This part holds the still half of a drone's rotor motor and the bearings of its shaft, and passes 139 N of thrust and up to 4.8 N m into a cast housing. Heights count from the housing's outer face: below it is a 27 mm bore in a seat 3.5 mm thick, with four M4 screws coming up on a 37 mm circle and an O-ring of 44 mm bore and 1.5 mm cord to be squeezed round them; two 12 x 24 x 6 mm bearings start at -2 and 20 mm with a 15 mm spacer tube between their inner rings, and the wound core, bored 46 mm, is bonded on from 6 to 26 mm, its windings keeping outside 58 mm diameter. Spray and wash water reach it, and 4,000 are made a year.

Everything that matters here is round and shares one axis: the pilot, two bearing seats and the core's seat. That makes it a turned part, from 6061 bar in two chuckings, then drilled, tapped and anodised.

The bearing seats are bored to a light press, 24 mm less 0.012. They must be masked for the anodising, as a film of 10 µm would narrow them by nearly 0.01 mm more. Between them the bore narrows to 21 mm, which gives each outer ring a shoulder 1.5 mm deep and still clears the spacer.

A 49 mm collar stops the core at 6 mm. Its underside is stepped back by 1.15 mm outside 44 mm diameter, and this step squeezes the O-ring by 23% while the flat inside it sits metal to metal on the housing.

At 4.8 N m the bond under the core carries 209 N over about 2,800 mm², or less than 0.1 MPa. The M4 threads are 10 mm deep, and each screw takes about 65 N of the torque.

CAD program (CadQuery, mm):

```python
"""Motor base. The housing's outer face lies at z = 22 (POD_H), so heights here are 22 more than the brief's."""

import cadquery as cq

PITCH = {2.5: 0.45, 3: 0.5, 4: 0.7, 5: 0.8}
POD_H = 22
BASE_PCD = 37
PILOT_D = 27
BASE_SEAL_D = 44
BASE_SEAL_GAP = 1.15
BEARING_OD = 24
BEARING_W = 6
BEARING_ZS = (20, 42)
STATOR_BORE = 46
STATOR_Z = 28

BASE_SCREWS = cq.Workplane("XY", origin=(0, 0, POD_H)).polarArray(BASE_PCD / 2, 45, 360, 4)
BASE_TOP = BEARING_ZS[1] + BEARING_W
BEARING_SEAT = BEARING_OD - 0.012  # M7
BASE_TAP, BASE_DRILL = 10, 14

low, high, seat = BEARING_ZS[0], BEARING_ZS[1], BEARING_SEAT / 2
part = (
    cq.Workplane("XZ")
    .polyline([
        (seat + 0.3, low), (PILOT_D / 2 - 0.32, low), (PILOT_D / 2 - 0.02, low + 0.3), (PILOT_D / 2 - 0.02, POD_H),
        (BASE_SEAL_D / 2, POD_H), (BASE_SEAL_D / 2, POD_H + BASE_SEAL_GAP), (24.5, POD_H + BASE_SEAL_GAP), (24.5, STATOR_Z),
        (STATOR_BORE / 2 - 0.02, STATOR_Z), (STATOR_BORE / 2 - 0.02, BASE_TOP - 0.8), (STATOR_BORE / 2 - 0.82, BASE_TOP),
        (seat + 0.3, BASE_TOP), (seat, BASE_TOP - 0.3), (seat, high), (seat - 1.5, high),
        (seat - 1.5, low + BEARING_W), (seat, low + BEARING_W), (seat, low + 0.3),
    ])
    .close()
    .revolve(360, (0, 0, 0), (0, 1, 0))
)
part = part.cut(BASE_SCREWS.circle(4 / 2).extrude(BASE_TAP))
part = part.cut(BASE_SCREWS.circle((4 - PITCH[4]) / 2).extrude(BASE_DRILL - 1))

result = part
```
